Four uprights hang a battery cage under the frame plate of a drone. All four corners should take the same part. Heights are measured down from the plate's underside.

- Top: an M4 stud comes down through the plate and reaches 9 mm below it.
- Bottom: the cage floor lies at 210.5 mm, held by an M4 screw that reaches 10 mm up.
- Front and back panels: M3 screws at 27.5 and 183.5 mm.
- Side panels: M3 screws at 37.5 and 173.5 mm.
- The panels lie flat on the upright, with no room for nuts inside.
- The battery's side is 6.5 mm from the upright's axis.
- The battery weighs 6.5 kg. Allow ten times its weight in a hard landing, 160 N per upright.
- Spray mist.

Yearly number: 1,600.

Panels on neighbouring sides call for flat faces at right angles, so I saw square bar to 210.5 mm. A 10 mm section leaves 1.5 mm to the battery. The load hardly matters: 160 N on the 70 mm² left beside an M3 cross hole, the weakest section, is 2.3 MPa.

6061-T6 takes threads well. Each end is tapped M4, 13 mm deep, which is more than either screw reaches. The side holes are tapped M3 right through the bar. A post therefore takes its panel from either face, and one part fits all four corners. It has a right way up, though: the outer side holes lie 27.5 mm from the top but 27 mm from the bottom. A post turned over sets its holes 0.5 mm too high, and an M3 screw in a 3.4 mm panel hole has only 0.2 mm of play each way. So a dimple 1 mm deep marks the top, in one side, 4 mm from the end. It is made with the point of the M4 tap drill, in the same jig as the holes, and leaves 2 mm of wall to the M4 thread.

The holes for the side panels sit 10 mm from those for the front and back, so the crossing threads don't meet. The end holes also stop short of them. Drilling in a jig keeps the holes in line with the panels. Anodising finishes the post.

CAD program (CadQuery, mm):

```python
"""Cage post, upright as fitted. z = 0 lies 24.5 mm above the underside of the frame plate, where the post begins."""

import cadquery as cq

PLATE_T, FRAME_GAP = 2, 45
FRAME_TOP = FRAME_GAP / 2 + PLATE_T
CAGE_POST = 10
CAGE_BOTTOM = -235
END_SCREWS, SIDE_SCREWS = (-52, -208), (-62, -198)
POST_THREAD = 13

half = CAGE_POST / 2
post = (
    cq.Workplane("XY", origin=(0, 0, CAGE_BOTTOM))
    .rect(CAGE_POST, CAGE_POST)
    .extrude(-FRAME_TOP - CAGE_BOTTOM)
)

bore = (
    cq.Workplane("XZ")
    .polyline([(0, 0), (2, 0), (2, POST_THREAD), (1.65, POST_THREAD), (1.65, POST_THREAD + 3), (0, POST_THREAD + 4)])
    .close()
    .revolve(360, (0, 0, 0), (0, 1, 0))
)
post = post.cut(bore.translate((0, 0, CAGE_BOTTOM)))
post = post.cut(bore.rotate((0, 0, 0), (1, 0, 0), 180).translate((0, 0, -FRAME_TOP)))

end_holes = cq.Workplane("XZ").pushPoints([(0, z) for z in END_SCREWS]).circle(3 / 2).extrude(half, both=True)
side_holes = cq.Workplane("YZ").pushPoints([(0, z) for z in SIDE_SCREWS]).circle(3 / 2).extrude(half, both=True)
post = post.cut(end_holes).cut(side_holes)

# dimple that marks the top
dimple = (
    cq.Workplane("XY", origin=(-half, 0, -FRAME_TOP - 4))
    .polyline([(0, 0), (1, 0), (0, 1.65)])
    .close()
    .revolve(360, (0, 0, 0), (1, 0, 0))
)
post = post.cut(dimple)

result = post
```
